- Purpose: keep the stray field of a balance's magnet away from the weighing pan, where samples may be magnetic. The aim at the pan, 68 mm above the datum, is under 100 µT.
- Datum: centre of the magnet pot's base. The pot is a steel cylinder, 36 mm across and 19 mm high, with a 1 mm chamfer on top.
- The pot's wall has two M3 threads, on the left and the right, 9.5 mm up.
- A lever runs front to back over the pot, from 22 to 27 mm up and within 14 mm either side. Its screw heads reach 28.6 mm. It moves 0.3 mm and must never be touched.
- A moving guide passes 36 mm up.
- The cover goes on from above, after the lever.
- Dry, closed bay; 3,000 a year.

Stray flux needs an easy way back to the pot, so the cover must be magnetic steel and touch the pot. A U of 1.5 mm galvanised sheet, cut on the laser and folded twice, does that. Its open front and rear let the lever through.

Inside, the U is 36 mm wide, the pot's own diameter, so both legs bear on the pot and carry the flux into it. The pot's chamfer leads them on from above. One 3.4 mm hole in each leg, 9.5 mm up, takes an M3 screw.

The roof's underside is 31 mm up, 2.4 mm above the lever's screw heads. Its top, at 32.5 mm, leaves 3.5 mm to the guide. The roof is 36 mm deep and so covers the whole pot. The legs taper to 12 mm at the foot.

I estimate about 55 µT at the pan; this is still to be measured.

The part in build123d (millimetres):

```python
"""Magnet cover. Leads the pole's stray flux back into the pot, and keeps it from what lies on the pan."""

from build123d import *

SHEET = 1.5
CLEAR = 3.4
POT_D = 36
SHIELD_H = 31
SHIELD_FOOT = 12
SHIELD_SCREW_Z = 9.5
X, Y, Z = Plane.YZ, Plane.XZ, Plane.XY  # sketch planes, named by the axis that they look along
SIDES = (1, -1)


class via(tuple):
    """A point of an outline through which an arc passes."""


def outline(*points):
    """A face from corners (u, v), rounded corners (u, v, r) and via points."""
    edges, count = [], len(points)
    for k, p in enumerate(points):
        q, r = points[(k + 1) % count], points[(k + 2) % count]
        if not isinstance(p, via):
            edges.append(Edge.make_three_point_arc(p[:2], tuple(q), r[:2]) if isinstance(q, via) else Edge.make_line(p[:2], q[:2]))
    face = Face(Wire(edges))
    for u, v, r in (p for p in points if len(p) == 3):
        face = face.fillet_2d(r, [face.vertices().sort_by_distance((u, v, 0))[0]])
    return face if face.normal_at().Z > 0 else -face


def discs(d, *places):
    return [Face(Wire.make_circle(d / 2, Plane((*p, 0)))) for p in places or [(0, 0)]]


def prisms(faces, start, end, draft=0, along=Z, true=None):
    """Sketches extruded from level start to end, narrowing by the draft; they have their size at level true."""
    sign, solids = -1 if along is Y else 1, []
    way = along.z_dir * sign * (end - start)
    for face in faces if isinstance(faces, list) else [faces]:
        solid = Solid.extrude(along.offset(sign * start) * face, way)
        if draft:
            walls = [f for f in solid.faces() if abs(f.normal_at().dot(along.z_dir)) < 0.5]
            solid = solid.draft(walls, Plane(along.offset(sign * (start if true is None else true)).origin, z_dir=way), draft)
        solids.append(solid)
    return solids


def pad(*args, **words):
    add(prisms(*args, **words))


def cut(*args, **words):
    add(prisms(*args, **words), mode=Mode.SUBTRACT)


def folded(path, t):
    """The section of a sheet bent square at each corner of its middle line; inside radius t."""
    ways = [(Vector(b) - Vector(a)).normalized() for a, b in zip(path, path[1:])]
    normals, sides = [Vector(-w.Y, w.X) for w in ways], []
    for s in SIDES:
        side = [tuple(Vector(path[0]) + normals[0] * s * t / 2)[:2]]
        for p, a, b in zip(path[1:], normals, normals[1:]):
            side.append((*tuple(Vector(p) + (a + b) * s * t / 2)[:2], t if a.cross(b).Z * s > 0 else 2 * t))
        sides += (side + [tuple(Vector(path[-1]) + normals[-1] * s * t / 2)[:2]])[::s]
    return outline(*sides)


SHIELD_PATH = [(s * (POT_D + SHEET) / 2, z) for s in (-1, 1) for z in (0, SHIELD_H + SHEET / 2)[::-s]]

r, foot = POT_D / 2, SHIELD_FOOT / 2
with BuildPart() as p:
    pad(folded(SHIELD_PATH, SHEET), -r, r, along=Y)
    cut([outline((s * foot, 0), (s * r, 0), (s * r, r - foot)) for s in SIDES] + discs(CLEAR, (0, SHIELD_SCREW_Z)), -POT_D, POT_D, along=X)

result = p.part
```
